- Encloses an upright gear motor on top of a ceiling-hung robot, together with its two cables.
- Datum: the motor's axis at the flat metal lid on which the cover stands; x points toward the cables.
- Motor and reducer: 137 mm high, 40 mm square with corners on a 54 mm circle. A collar 72 mm across lies 13 to 17 mm above the lid. Plugs reach 31 mm toward x.
- The cables, 5 and 4.5 mm thick, come down side by side, from x = 33 at 32 mm high to x = 47.5 near the lid. They leave through an opening that ends at x = 52 and is 28 mm wide.
- Lid threads: four M3 at (42, ±30.5) and (−39.5, ±23).
- A foam seal under the foot must be squeezed to 1 mm, however hard the screws are turned.
- Headroom 160 mm. Dust, wet cloths, live parts inside.
- 150 a year.

Motor and cable way need two different heights, so the cover is a tall tower with a low hood on one side. Moulding makes both in one piece without a seam, in flame-retardant ABS with 2.5 mm walls and 1° draft. Whether a mould pays at 150 a year is not costed.

The tower is a hexagon, 79 mm across flats at its foot. Inside that leaves 74 mm, and still 73.4 mm at the 72 mm collar. It is 140 mm high and stands 1 mm off the lid, which leaves 1.5 mm over the motor and 19 mm of headroom. That is too little to put it on or take it off: lifted over the motor, it needs 137 + 141 = 278 mm above the lid, 118 mm more than there is. So it is fitted on the bench, before the robot is hung. The motor can't be reached while the robot hangs: the robot, 14.5 kg, is unplugged and lowered on a lift table first, and the cell stands still meanwhile. Two halves could close round the motor from the sides, but with a seam up the whole height, between wet cloths and live parts. The encoders' battery, which does need changing, has a hatch of its own in the lid.

The hood sits on the corner toward the cables. It is 50 mm wide and 29.5 mm high and reaches x = 57, so its inside ends at 54.5 mm, beyond the opening.

A flange 3 mm wide gives the seal its seat, with round ears at the four screws. Each ear has a 6 mm hole for a headed brass bush, which stands on the lid, carries the screw and sets the squeeze. Its head is 8 mm across and 2 mm thick, and the 3.5 mm under it are the ear's 2.5 mm and the seal's 1 mm. A moulded pad 6.5 mm across wouldn't withstand a screw that is turned hard: at 1 N m an M3 pulls with about 1.7 kN, which puts 70 MPa on the pad's 24 mm², and ABS yields at about 40 MPa. The bush, 5.9 mm across so that it slips in, with a 3.4 mm bore, meets the lid on 13.5 mm² round a 4.2 mm hole. Even at 2.3 kN, where a stainless M3 of class 70 yields, that makes 170 MPa; half-hard brass yields at about 250 MPa, the lid's aluminium at about 190 MPa.

The screws are 10 mm long. Past the bush's 5.5 mm they reach 4.5 mm below the lid's top, to the end of its threads and no further, since a cable runs close below.

CAD program (build123d, mm):

```python
"""Top cover. The foot's underside is z = 0, 1 mm above the lid."""

import math
from build123d import *

SCREW_BUSH_D = 6  # hole for a headed brass bush, which stands on the lid and sets the seal's squeeze
WALL, DRAFT = 2.5, 1
TOP_AF, TOP_H, TOP_CORNER, TOP_EDGE = 79, 140, 5.5, 2.8
HOOD_REACH = 57
HOOD_W = 50
HOOD_H = 29.5
HOOD_CORNER = 3.5
TOP_FLANGE, TOP_EAR_R, TOP_SCREWS = 3, 5, [(42, 30.5), (42, -30.5), (-39.5, 23), (-39.5, -23)]
DOWN = (Align.CENTER, Align.CENTER, Align.MAX)


def at_height(points, z):
    return Locations(*[(x, y, z) for x, y in points])


def drill(diameter, depth, lead=0.0):
    """A hole down from each current location, with a lead-in if one is given."""
    Cylinder(diameter / 2, depth, align=DOWN, mode=Mode.SUBTRACT)
    if lead:
        Cone(diameter / 2, diameter / 2 + lead, lead, align=DOWN, mode=Mode.SUBTRACT)


def hexagon(across_flats, corner, rotation=0):
    with BuildSketch() as outline:
        RegularPolygon(across_flats / 2, 6, major_radius=False, rotation=rotation)
        fillet(outline.vertices(), corner)
    return outline.sketch


def tapered_hexagon(across_flats, corner, height, rotation=0):
    narrow = across_flats - 2 * height * math.tan(math.radians(DRAFT))
    with BuildPart() as body:
        loft([hexagon(across_flats, corner, rotation), Pos(0, 0, height) * hexagon(narrow, corner, rotation)], ruled=True)
    return body.part


def hood_outline(inset=0.0):
    with BuildSketch() as outline:
        with Locations((HOOD_REACH / 2, 0)):
            RectangleRounded(HOOD_REACH - 2 * inset, HOOD_W - 2 * inset, max(HOOD_CORNER - inset, 1))
    return outline.sketch


def top_body(wall=0.0):
    """Tapered hexagon with the cable hood on its +x corner."""
    with BuildPart() as tower:
        add(tapered_hexagon(TOP_AF - 2 * wall, TOP_CORNER - wall, TOP_H - wall))
        fillet(tower.edges().group_by(Axis.Z)[-1], TOP_EDGE - wall)
    with BuildPart() as body:
        extrude(hood_outline(wall), amount=HOOD_H - wall, taper=DRAFT)
        if not wall:
            fillet(body.edges().group_by(Axis.Z)[-1], TOP_EDGE - 1)
        add(tower.part)
    return body.part


def top_foot(grow, ears=False):
    with BuildSketch() as outline:
        add(hexagon(TOP_AF + 2 * grow, TOP_CORNER + grow))
        add(hood_outline(-grow))
        if ears:
            with Locations(*TOP_SCREWS):
                Circle(TOP_EAR_R)
    return outline.sketch


def top_skin():
    with BuildPart() as skin:
        add(top_body())
        extrude(top_foot(TOP_FLANGE, ears=True), amount=WALL)
    return skin.part


with BuildPart() as cover:
    add(top_skin())
    add(top_body(WALL), mode=Mode.SUBTRACT)
    with at_height(TOP_SCREWS, WALL):
        drill(SCREW_BUSH_D, WALL)

result = cover.part
```
